Body of a wall-mounted hand coffee mill: it holds the burrs, takes beans from above and drops grounds below. Datum: shaft axis at the backboard's face; z outward, y up.

- Board: two M5 countersunk screws, x ±37.5, y 0.
- From behind: cover, 52 × 3 mm, with a 47.96 register 5 deep and 9.5 mm lugs for M3 × 8 screws at y ±28; fixed burr, 46.96 diameter, z 27 to 41, held by an M4 × 6 set screw from below at z 36.
- Worm: 30 mm tapering to 24, z 43 to 61. Shaft collar 15.8 and spring 15, z 61 to 95.
- Bush: 16 mm, pressed in at z 96 to 103.
- Hopper spigot: 38 outside, 32 inside, axis z 52, foot y 34, bead from y 45.5; 1 mm of cement.
- Drawer box: top y −38, inlet 37 × 22 centred at z 16.
- Loads: 11.6 N m on the burr; 100 N at z 134.
- 3,000 a year.

So many passages meet here that I cast the body in one piece: iron, in sand, parted on the upright middle plane, with one core for bean room, funnel and chute. Outer faces have 2° of draft, and the seats carry 1.5 mm of stock.

Everything that must line up with the shaft is bored from behind on one axis, each step smaller than the last: cover recess 53, chamber 48, burr seat 47 with its shoulder at z 41, and a plain 16 mm bore for collar, spring and bush. The drum is 55 mm across, which leaves 4 mm round the burr, and the nose has 4 mm round the bush.

The collar's socket is 40 mm wide and 11 deep, 1 mm larger all round than the spigot. Below it the funnel narrows from 32 to 28 mm. The chute ends 0.5 mm above the box, and its 34 × 17 mm passage falls inside the inlet.

Two ears, 8 mm thick, take the board screws. 100 N at z 134 pulls each by about 220 N.

The part in CadQuery (millimetres):

```python
"""Housing."""

import cadquery as cq
from math import cos, radians, sin, tan

BOARD_W = 143
SHAFT_HEIGHT, BOX_HEIGHT = 148, 78.5  # centres, above the board's lower end
WINDOW_H = 39
BOX_T = 12
BOX_H = WINDOW_H + 2 * BOX_T
INLET_R = 6
CLAY = 3
SPIGOT_D = 38
FLANGE_R, DRUM_R, BOSS_R = 30.5, 27.5, 16.5
FLANGE_Z, DRUM_Z, DOME_Z, BOSS_Z, NOSE_Z, NOSE_R = 5, 36, 65, 76, 103, 12
NECK_R, BOWL_R, COLLAR_R, COLLAR_ROUND = 19.5, 26, 27.5, 3.5
NECK_Y, BAND_Y, COLLAR_Y = 30, 39.5, 45
NECK_Z = 52
SEAM_H, SEAM_ANGLE = 0.4, 4
CHUTE_W, CHUTE_R, CHUTE_RIB_R = 42, 9, 2.5
CHUTE_Z, CHUTE_GAP, PASSAGE_W, PASSAGE_Z = 30.5, 0.5, 34, 8  # it ends just above the box
CHUTE_Y = BOX_HEIGHT + BOX_H / 2 + CHUTE_GAP - SHAFT_HEIGHT
EAR_X, EAR_R, EAR_FLARE = 34.5, 10, 7
MILL_SCREW_PITCH, EAR_HOLE_D, EAR_SINK_D = 75, 5.5, 10
EAR_T = 8
RECESS_D, RECESS_Z, CHAMBER_D, SEAT_D = 53, 3.2, 48, 47
LUG_Y, LUG_ROOM_W, LUG_BOSS_Z, LUG_TAP_Z, LUG_DRILL_Z = 28, 10, 17, 9.5, 11  # for the cover's screws
SET_SCREW_D, SET_SCREW_L, SET_SCREW_Z = 4, 6, 36  # ISO 4026 M4, from below
SOCKET_D, SOCKET_Y = 40, 34  # leaves 1 mm round the spigot for the cement
FUNNEL_D, FEED_D = SPIGOT_D - 2 * CLAY, 28
BEAN_ROOM_R, BEAN_ROOM_END_R, BEAN_ROOM_Z = 17, 10, 67
STOCK, DRAFT, BLEND = 1.5, 2, 2  # machining stock, draft and fillets of the sand castings
SLOPE = tan(radians(DRAFT))
COVER_SCREW_D = 3
COVER_THREAD_PITCH = 0.5
BURR_Z = 27
RING_L = 14
RUNNER_L = 17
FINER = 1.2
SEAT_Z, RUNNER_Z = BURR_Z + RING_L, BURR_Z - FINER
WORM_L = 18
WORM_TAPER = 3
WORM_GAP = 0.3
WORM_Z = RUNNER_Z + RUNNER_L + WORM_GAP
LUG_W = 9.5
DUST_Z = WORM_Z + WORM_L + WORM_GAP
BUSH_D = 16
DRILL_POINT = 118


def rounded(outline, *corners):
    """The sketch within a wire; each corner is a point and the radius for the vertex nearest to it."""
    sketch = cq.Sketch().face(outline)
    for point, radius in corners:
        sketch = sketch.vertices(cq.selectors.NearestToPointSelector(point)).fillet(radius).reset()
    return sketch


def drilled(diameter, depth):
    """A blind hole down from the origin, with the drill's point."""
    r = diameter / 2
    return (
        cq.Workplane("XZ")
        .polyline([(0, 0), (0, -depth - r / tan(radians(DRILL_POINT / 2))), (r, -depth), (r, 0)])
        .close()
        .revolve()
    )


EAR_HOLES = [(side * MILL_SCREW_PITCH / 2, 0) for side in (-1, 1)]
NECK_AXIS = (0, NECK_Z), (1, NECK_Z)  # in the YZ plane
LUGS = [(0, side * LUG_Y) for side in (-1, 1)]


def drafted_duct(width, back, front, radius):
    """The chute's section: its front and back lean away from the parting."""
    lean = width / 2 * SLOPE
    return (
        cq.Sketch()
        .polygon([(0, back), (width / 2, back + lean), (width / 2, front - lean), (0, front),
                  (-width / 2, front - lean), (-width / 2, back + lean), (0, back)])
        .vertices(">X or <X")
        .fillet(radius)
        .reset()
    )


def neck_profile(grow=0):
    """Half the section of neck and collar, on the front side of their axis."""
    neck, bowl, band = (NECK_Z + r + grow for r in (NECK_R, BOWL_R, COLLAR_R))
    top = COLLAR_Y + STOCK
    outline = (
        cq.Workplane()
        .moveTo(BAND_Y + 1, bowl)
        .lineTo(BAND_Y, bowl, forConstruction=True)  # gives the bowl's tangent
        .tangentArcPoint((NECK_Y, neck), relative=False)
        .lineTo(0, neck)
        .lineTo(0, NECK_Z)
        .lineTo(top + COLLAR_R * SLOPE, NECK_Z)
        .lineTo(top, band)
        .lineTo(BAND_Y + STOCK * SLOPE, band)
        .close()
    )
    return rounded(outline.val(), ((BAND_Y, band), 1), ((top, band), COLLAR_ROUND))


def housing_body():
    """The outside as cast, with stock on back, nose, collar and chute."""
    back, tip = -3 * STOCK, NOSE_Z + STOCK

    flare = radians(EAR_FLARE)
    end_x, end_y = EAR_X + EAR_R * sin(flare), EAR_R * cos(flare)
    root_x, root_y = end_x - 2 * EAR_R * cos(flare), end_y + 2 * EAR_R * sin(flare)
    ear_top = (
        cq.Workplane("XZ")
        .polyline([(0, 2 * back), (2 * EAR_X, 2 * back),
                   (2 * EAR_X, EAR_T - (2 * EAR_X - MILL_SCREW_PITCH / 2) * SLOPE),
                   (0, EAR_T + MILL_SCREW_PITCH / 2 * SLOPE)])
        .close()
        .extrude(2 * EAR_R, both=True)
    )
    ear = (
        cq.Workplane(origin=(0, 0, back))
        .moveTo(root_x, -root_y)
        .lineTo(end_x, -end_y)
        .threePointArc((EAR_X + EAR_R, 0), (end_x, end_y))
        .lineTo(root_x, root_y)
        .close()
        .extrude(2 * EAR_T - back)
        .intersect(ear_top)
        .faces(">Z")
        .edges("not <X")
        .fillet(1.5)
    )

    # Drum, dome, boss and nose
    outline = (
        cq.Workplane()
        .moveTo(0, back)
        .lineTo(DRUM_R, back)
        .lineTo(DRUM_R, DRUM_Z)
        .tangentArcPoint((BOSS_R, DOME_Z), relative=False)
        .lineTo(BOSS_R, BOSS_Z)
        .lineTo(NOSE_R, BOSS_Z + 0.5)
        .lineTo(NOSE_R, tip)
        .lineTo(0, tip + NOSE_R * SLOPE)
        .close()
    )
    profile = rounded(outline.val(), ((NOSE_R, BOSS_Z), BLEND), ((BOSS_R, BOSS_Z), BLEND),
                      ((BOSS_R, DOME_Z), 3 * BLEND))
    body = cq.Workplane("YZ").placeSketch(profile).revolve().rotate((0, 0, 0), (0, 0, 1), 180)

    # Neck and collar, with the parting seam down their front
    neck = cq.Workplane("YZ").placeSketch(neck_profile()).revolve(360, *NECK_AXIS)
    body = (
        body.union(neck)
        .edges(cq.selectors.BoxSelector((-DRUM_R, 0, 0), (DRUM_R, NECK_Y - 1, NOSE_Z), boundingbox=True))
        .fillet(BLEND)
    )
    seam = (
        cq.Workplane("YZ")
        .placeSketch(neck_profile(SEAM_H))
        .revolve(SEAM_ANGLE, *NECK_AXIS)
        .rotate((0, 0, NECK_Z), (0, 1, NECK_Z), -SEAM_ANGLE / 2)
    )
    body = body.union(seam)

    # Chute, blended into the drum, with its rib
    chute = (
        cq.Workplane("XZ")
        .placeSketch(drafted_duct(CHUTE_W, back - 2 * CHUTE_R, CHUTE_Z, CHUTE_R))
        .extrude(2 * STOCK - CHUTE_Y)
        .cut(cq.Workplane(origin=(0, 0, back)).rect(BOARD_W, BOARD_W).extrude(-4 * CHUTE_R))
    )
    body = (
        body.union(chute)
        .edges(cq.selectors.BoxSelector((-DRUM_R, -DRUM_R - 0.1, back - 1), (DRUM_R, -DRUM_R / 2, CHUTE_Z + 0.1),
                                        boundingbox=True))
        .filter(lambda e: e.Center().z > 0)
        .fillet(BLEND)
    )
    rib = (
        cq.Workplane("XZ", origin=(0, 0, CHUTE_Z - CHUTE_RIB_R / 2))
        .circle(CHUTE_RIB_R)
        .extrude(2 * STOCK - CHUTE_Y)
    )
    body = body.union(rib)

    # Flange and ears
    root = (DRUM_R - 0.1, FLANGE_Z + 1)
    outline = cq.Wire.makePolygon(
        [(0, back), (FLANGE_R, back), (FLANGE_R, FLANGE_Z), root, (root[0], 2 * FLANGE_Z), (0, 2 * FLANGE_Z)],
        close=True,
    )
    profile = rounded(outline, ((FLANGE_R, FLANGE_Z), BLEND), (root, BLEND))
    body = (
        body.union(cq.Workplane("YZ").placeSketch(profile).revolve())
        .union(ear)
        .union(ear.rotate((0, 0, 0), (0, 0, 1), 180))
        .edges("%ELLIPSE")
        .filter(lambda e: abs(e.Center().z - EAR_T) < 1 and abs(e.Center().x) < DRUM_R + 0.1)
        .fillet(BLEND)
    )

    # Boss for the cover's upper screw
    outline = cq.Wire.makePolygon(
        [(LUG_Y, back), (LUG_Y + LUG_W / 2, back), (LUG_Y + LUG_W / 2, LUG_BOSS_Z - 1), (LUG_Y, LUG_BOSS_Z)],
        close=True,
    )
    profile = rounded(outline, ((LUG_Y + LUG_W / 2, LUG_BOSS_Z), BLEND))
    return body.union(cq.Workplane("YZ").placeSketch(profile).revolve(360, (LUG_Y, 0), (LUG_Y, 1)))


def housing_core(prints=15):
    """The room inside as cast, with three prints: burr chamber, bean room, funnel and passage"""
    cored, shoulder = SEAT_D / 2 - STOCK, SEAT_Z - STOCK
    end, socket, funnel = COLLAR_Y + prints, NECK_Z + SOCKET_D / 2 - STOCK, NECK_Z + FUNNEL_D / 2

    outline = cq.Wire.makePolygon(
        [(0, -prints - 1), (cored, -prints), (cored, shoulder - 0.5), (BEAN_ROOM_R, shoulder), (BEAN_ROOM_R, SEAT_Z + 3),
         (BEAN_ROOM_R - WORM_TAPER, DUST_Z + 1), (BEAN_ROOM_END_R, BEAN_ROOM_Z), (0, BEAN_ROOM_Z + 1)],
        close=True,
    )
    profile = rounded(outline, ((cored, shoulder), BLEND), ((BEAN_ROOM_END_R, BEAN_ROOM_Z), BLEND))
    core = cq.Workplane("YZ").placeSketch(profile).revolve()

    outline = cq.Wire.makePolygon(
        [(0, NECK_Z), (end + 1, NECK_Z), (end, socket), (SOCKET_Y + STOCK + 0.5, socket), (SOCKET_Y + STOCK, funnel),
         (SOCKET_Y, funnel), (DRUM_R, NECK_Z + FEED_D / 2), (0, NECK_Z + FEED_D / 2)],
        close=True,
    )
    profile = rounded(outline, ((SOCKET_Y + STOCK, socket), BLEND))
    core = core.union(cq.Workplane("YZ").placeSketch(profile).revolve(360, *NECK_AXIS))

    passage = (
        cq.Workplane("XZ")
        .placeSketch(drafted_duct(PASSAGE_W, PASSAGE_Z, BURR_Z - 2, INLET_R))
        .extrude(prints - CHUTE_Y)
    )
    return core.union(passage)


housing = (
    housing_body()
    .cut(housing_core())
    .intersect(
        cq.Workplane(origin=(0, CHUTE_Y, 0))
        .box(BOARD_W, COLLAR_Y - CHUTE_Y, NOSE_Z, centered=(True, False, False))
    )
)
for diameter, depth in ((RECESS_D, RECESS_Z), (CHAMBER_D, BURR_Z - 1), (SEAT_D, SEAT_Z), (BUSH_D, NOSE_Z)):
    housing = housing.cut(cq.Workplane().circle(diameter / 2).extrude(depth))
housing = housing.cut(cq.Workplane().slot2D(2 * LUG_Y + LUG_ROOM_W, LUG_ROOM_W, 90).extrude(RECESS_Z))

lug_drill = drilled(COVER_SCREW_D - COVER_THREAD_PITCH, LUG_DRILL_Z).rotate((0, 0, 0), (1, 0, 0), 180)
for x, y in LUGS:
    housing = housing.cut(cq.Workplane(origin=(x, y, 0)).circle(COVER_SCREW_D / 2).extrude(LUG_TAP_Z))
    housing = housing.cut(lug_drill.translate((x, y, 0)))

housing = housing.cut(
    cq.Workplane("XZ", origin=(0, COLLAR_Y, NECK_Z)).circle(SOCKET_D / 2).extrude(COLLAR_Y - SOCKET_Y)
)

# 90 degree countersinks, open above the sloping ears
ear_hole = (
    cq.Workplane("XZ")
    .polyline([(0, 0), (EAR_HOLE_D / 2, 0), (EAR_HOLE_D / 2, EAR_T - (EAR_SINK_D - EAR_HOLE_D) / 2),
               (EAR_SINK_D / 2, EAR_T), (EAR_SINK_D / 2, 2 * EAR_T), (0, 2 * EAR_T)])
    .close()
    .revolve()
)
for x, y in EAR_HOLES:
    housing = housing.cut(ear_hole.translate((x, y, 0)))

housing = housing.cut(
    cq.Workplane("XZ", origin=(0, -DRUM_R, SET_SCREW_Z)).circle(SET_SCREW_D / 2).extrude(-SET_SCREW_L)
)

result = housing
```
